In a contact probe that finds plate height, this carriage links a miniature guide block to the probe rod and moves 50 mm vertically. From the block's mounting face and centre, in mm: the block has four M3 threads, 3.5 deep, at ±10 across and ±7.5 in height; the probe rod, M6, hangs from below at 15.9 in front; an air cylinder's rod and a length gauge's plunger, both M4, enter from above at 9.9 in front, 18 to either side. The cylinder pushes with 35 N, and the finger may be knocked with 10 N, 160 below. A cover leaves 28 in front and 29 to each side, the height is limited to 30, and 30 carriages are made a year.

Three rods and a guide block meet here from three directions, so a solid block is simplest. It is milled from 6061-T6 on three sides, 48 mm wide, 24 mm high and 21.9 mm deep, which keeps at least 5 mm from the cover.

The probe rod's M6 thread has 9 mm of engagement, 1.5 diameters, against the 10 × 160 = 1,600 N mm of a knock. The two M4 rods above are screwed in by 8 mm.

M3 × 20 screws reach the guide block from the front. Their heads are sunk so that 17 mm of slider lies under each and 3 mm of thread enters the block, short of the 3.5 mm available. The screws pass between the rod threads: the head pockets keep 3.7 mm to the M6 and 2.7 mm to the M4 threads, seen from the front. The two front corners are rounded to 6 mm.

The part in CadQuery (millimetres):

```python
"""Probe slider. The guide block's mounting face is at x = 125.91, and its centre at y = 0, z = 303; the front is toward -x, and up is +z."""

import cadquery as cq

SHEET = 1.52
WALL = 3.04
MID_PLATE = 9.53
PITCH = {3: 0.5, 4: 0.7, 5: 0.8, 6: 1, 8: 1.25}
CLEARANCE = {3: 3.4, 4: 4.5, 5: 5.5, 6: 6.6, 8: 9}
COUNTERBORE = {3: 6.5, 4: 8, 5: 9.5, 6: 11}

CASE_X = 231
CASE_SPACER = 38
PROBE_SPACER = 40
CASE_BACK_X = CASE_X - SHEET - CASE_SPACER  # the inner face of the plate that carries the probe
PROBE_PLATE_X = CASE_BACK_X - WALL - PROBE_SPACER - MID_PLATE
SLIDER_X = PROBE_PLATE_X - 13
SLIDER_Z = (291, 315)
CYLINDER_AT, GAUGE_AT = (116, 18), (116, -18)
ROD_X = 110
ROD_Z = (156, 300)
FRONT_X = ROD_X - 6

# Slider screws: ISO4762, M3 x 20; grip is the length down to the thread.
# The machine shakes them, so they are set with medium thread locker.
SCREW_M = 3
SCREW_GRIP = 17


def blind_thread(m, engaged):
    """The cutter for a blind threaded hole that ends in the drill's point; its mouth is at the origin, and it goes down."""
    pitch = PITCH[m]
    d = round(m - pitch, 1)
    thread = engaged + 1.5 * pitch
    depth = engaged + 3.5 * pitch
    return (
        cq.Workplane("XZ")
        .polyline([
            (0, 0),
            (m / 2, 0),
            (m / 2, -thread),
            (d / 2, -thread),
            (d / 2, -depth),
            (0, -depth - 0.3 * d),
        ])
        .close()
        .revolve(360, (0, 0), (0, 1))
    )


body = (
    cq.Workplane("XY", origin=(FRONT_X, 0, SLIDER_Z[0]))
    .box(SLIDER_X - FRONT_X, 48, SLIDER_Z[1] - SLIDER_Z[0], centered=(False, True, False))
    .edges("|Z and <X")
    .fillet(6)
)

body = (
    body.faces("<X")
    .workplane(centerOption="CenterOfBoundBox")
    .rarray(20, 15, 2, 2)
    .cboreHole(CLEARANCE[SCREW_M], COUNTERBORE[SCREW_M], SLIDER_X - SCREW_GRIP - FRONT_X)
)

for at in (CYLINDER_AT, GAUGE_AT):
    body = body.cut(blind_thread(4, 8).translate((*at, SLIDER_Z[1])))

rod_thread = blind_thread(6, ROD_Z[1] - SLIDER_Z[0]).rotate((0, 0, 0), (1, 0, 0), 180)
result = body.cut(rod_thread.translate((ROD_X, 0, SLIDER_Z[0])))
```
